Inside a jack's iron pump body, a stiff spring holds a small ball on its seat and so limits the pump pressure. Your part is the adjustable abutment behind that spring.

Measure down from the mouth of the bore. It is threaded M12 × 1 to a depth of 21 mm. A sealing plug fills the first 7.5 mm once the valve has been set. The spring, 8.2 mm outside, should end 18.5 mm down when it presses with its nominal 139 N, which opens the valve at 690 bar; it gains 39 N for each millimetre.

A fitter sets each valve under load from the open mouth, to within about 20 bar, and secures it with thread locker. The part sits in oil. 100,000 a year.

Setting to 20 bar decides whether a plain screw will do. One turn moves it 1 mm, which adds 39 N, or 39 / 139 × 690 = 190 bar. A tenth of a turn is then 19 bar, and a fitter can manage that with a screwdriver.

So it is a headless M12 × 1 screw, 10 mm long. In its nominal place it fills the bore from 18.5 to 8.5 mm down. That leaves 1 mm to the plug for backing off and 2.5 mm of thread below for tightening. The length also keeps it square to the spring.

The inner end is flat and 10.6 mm across, so the 8.2 mm spring stands fully on it. Its chamfered edge helps the screw start in the thread. The outer end has a slot 1.6 mm wide and 1.8 mm deep.

The load is tiny, so soft C10C is cold headed and the thread rolled. An oil film is finish enough inside the pump.

The part in OpenSCAD (millimetres):

```openscad
// Overload screw. z = 0 is its inner end, on the spring, nominally 18.5 mm down the bore; +z points to the mouth.

$fn = 96;

RELIEF_THREAD = 12;

ADJUSTER_L = 10;
SLOT = [1.6, 1.8];

module adjuster_section(d = RELIEF_THREAD) {
    tip = RELIEF_THREAD / 2 - 0.7;
    polygon([
        [0, 0],
        [tip, 0],
        [d / 2, d / 2 - tip],
        [d / 2, ADJUSTER_L],
        [0, ADJUSTER_L]
    ]);
}

difference() {
    rotate_extrude()
        adjuster_section();
    translate([0, 0, ADJUSTER_L])
        cube([2 * RELIEF_THREAD, SLOT[0], 2 * SLOT[1]], center = true);
}
```
